Beside the channel of a shell assembly machine, heavy floor plates carry the beds of the turning rolls. This part holds those plates up from the footing.

- Footing at z = 0; underside of the plates at z = 406.4 mm.
- Five plates, each 1,480 mm along the line and 38.1 mm thick, lie edge to edge over a run of 7,400 mm. They are welded down.
- Each run is split into two equal lengths for handling.
- Allow for 140 kN from one wheel, spread by bed and plate over at least 600 mm.
- Concrete is poured around it once it is levelled.
- 32 lengths a year.

The job is a long, straight support of fixed height, loaded from above. A rectangular hollow section of S235, 203.2 wide and 406.4 high, has exactly that height, so nothing needs building up. It is sawn to 3,700 mm and drilled for two anchors.

The wall is 7.9 mm. Under one wheel, the two upright walls carry 140,000 / (2 × 7.9 × 600) = 15 MPa, so ordinary mild steel is ample. The 203 mm width lets the bearer stand by itself while it is levelled, and gives the plates a flat seat with an edge to weld along on each side.

Two lengths meet under the middle of the third plate, which bridges the joint. Each weighs about 270 kg, an easy lift for a hall crane. The ends stay square and plain.

An empty length displaces 0.305 m³, or about 730 kg of wet concrete, which can lift it with some 460 kg (4.5 kN). So each length is anchored to the footing before the pour, 150 mm from both ends. A 14 mm hole in its foot takes an M12 anchor, and a 40 mm hole above lets drill and socket down to it. Each anchor is chosen for 5 kN, which makes 10 kN a length. Shims close beside the anchors keep the bearer level as they are tightened, and the plates later cover the upper holes.

The model, in CadQuery:

```python
"""Floor bearer, centred on the origin: its length lies along Z and its height along Y, with the footing at Y = -203.2."""

import cadquery as cq

INCH = 25.4
TRACK_BOX = (8 * INCH, 16 * INCH, 0.5 * INCH)  # width, height, wall
FLOOR = TRACK_BOX[1]  # the shop floor
FLOOR_PLATE = (2450, 1480)
FLOOR_PLATES = 5
BEARER_BOX = (8 * INCH, FLOOR, 0.3125 * INCH)
BEARER_L = FLOOR_PLATE[1] * FLOOR_PLATES / 2
ANCHOR_AT, ANCHOR_HOLE, SOCKET_HOLE = 150, 14, 40  # from each end; in the foot, for M12; in the top, for drill and socket


def box_tube(section, length):
    """A hollow section along Z."""
    width, height, wall = section
    bore = (
        cq.Workplane("XY")
        .box(width - 2 * wall, height - 2 * wall, length)
        .edges("|Z")
        .fillet(wall)
    )
    return cq.Workplane("XY").box(width, height, length).edges("|Z").fillet(2 * wall).cut(bore)


length = BEARER_L

part = box_tube(BEARER_BOX, length)

# Anchors hold it down while concrete is poured around it
for y, d in ((-FLOOR / 2, ANCHOR_HOLE), (FLOOR / 2, SOCKET_HOLE)):
    holes = (
        cq.Workplane("XZ", origin=(0, y, 0))
        .pushPoints([(0, ANCHOR_AT - length / 2), (0, length / 2 - ANCHOR_AT)])
        .circle(d / 2)
        .extrude(2 * BEARER_BOX[2], both=True)
    )
    part = part.cut(holes)

result = part
```
